Wanted: the wearing seat between a hardened 16 mm ball and the aluminium cup of a robot's rod, 2,400 a year. The ball's centre is the datum. The cup has a 20 mm round seat that continues straight for 2 mm past the centre, with a groove 0.17 mm deep and 1.3 mm wide from the centre plane on. There is a 4 mm hole at its pole. Springs press the cup on the ball with 176 N. The rod pulls and pushes square to that, with up to 635 N in work, at about 12° of swing, and the ball must stay fully seated. In a crash the cup has to come off before 2 kN. The joint swings 30° to either side, many times a minute, greased, in a dusty hall. A fitter changes the seat by hand.

The angle at which the seat ends decides both forces. I stop the ball's seat 12° short of the centre plane and carry on as a 12° cone. The ball then stays down up to 176 / tan 12° = 828 N, or about 770 at 12° of swing. With greased friction of 0.1, about 5.7°, it climbs out near 176 / tan 6.3° = 1,600 N, which is under the limit.

Acetal slides well on steel and springs enough to snap in. It is turned, with seat, rim and back in one chucking so that they run true. The seat is 16.06 mm, for 0.06 mm of play, and leaves a wall of 2 mm.

A 0.12 mm bead round the rim drops into the cup's groove. Its sloped flanks let it in and out again.

A 6 mm pocket at the bottom holds grease. Its floor stays closed, 1.3 mm thick, so a punch through the cup's hole has something to push on.

The part in FreeCAD (millimetres):

```python
"""Liner. An open cup about the ball's centre, with its mouth toward +z. A punch through the socket's pole pushes a worn one out by its floor."""

import math
import FreeCAD as App
import Part
from FreeCAD import Vector

BALL_D = 16
SOCKET_LIP = 2
LINER_D, LINER_FOOT_D, BALL_PLAY, GREASE_D, GREASE_FLOOR = 20, 6, 0.06, 6, -8.2
FLARE = 12  # the seat ends so many degrees short of the ball's equator, and goes on as a cone
BARB = 0.12
BARB_TOP = (0.7, 1)
BARB_W = 1.3


def polar(r, angle):
    return r * math.cos(math.radians(angle)), r * math.sin(math.radians(angle))


def liner_rim():
    """The liner's outside from its equator up to its rim: a ramp, the bead, and a flank over which a worn liner is pushed out."""
    r = LINER_D / 2
    return [(r, 0), *[(r + BARB, z) for z in BARB_TOP], (r, BARB_W), (r, SOCKET_LIP)]


def liner_seat():
    """The liner's inside: the cone's mouth, where it meets the ball's seat, and the edge of the grease pocket."""
    inner, flare = (BALL_D + BALL_PLAY) / 2, math.radians(FLARE)
    return [(inner / math.cos(flare) + SOCKET_LIP * math.tan(flare), SOCKET_LIP), polar(inner, -FLARE), (GREASE_D / 2, -math.sqrt(inner ** 2 - GREASE_D ** 2 / 4))]


def arc(*points):
    """An arc in the XZ plane through three (x, z) points."""
    return Part.Arc(*[Vector(x, 0, z) for x, z in points]).toShape()


def polyline(*points):
    """The straight edges in the XZ plane from one (x, z) point to the next."""
    return Part.makePolygon([Vector(x, 0, z) for x, z in points]).Edges


# The springs' 176 N keep the ball seated up to 830 N along the rod; from about 1,600 N (greased, friction 0.1) it climbs the cone and the socket jumps off.
inner, outer = (BALL_D + BALL_PLAY) / 2, LINER_D / 2
foot = (LINER_FOOT_D / 2, -math.sqrt(outer ** 2 - LINER_FOOT_D ** 2 / 4))
mouth, seat_end, pocket = liner_seat()
profile = Part.Wire([
    arc(foot, polar(outer, -45), (outer, 0)),
    *polyline(*liner_rim(), mouth, seat_end),
    arc(seat_end, polar(inner, -45), pocket),
    *polyline(pocket, (pocket[0], GREASE_FLOOR), (0, GREASE_FLOOR), (0, foot[1]), foot),
])
liner = Part.Face(profile).revolve(Vector(0, 0, 0), Vector(0, 0, 1), 360)

result = liner
Part.show(result)
```
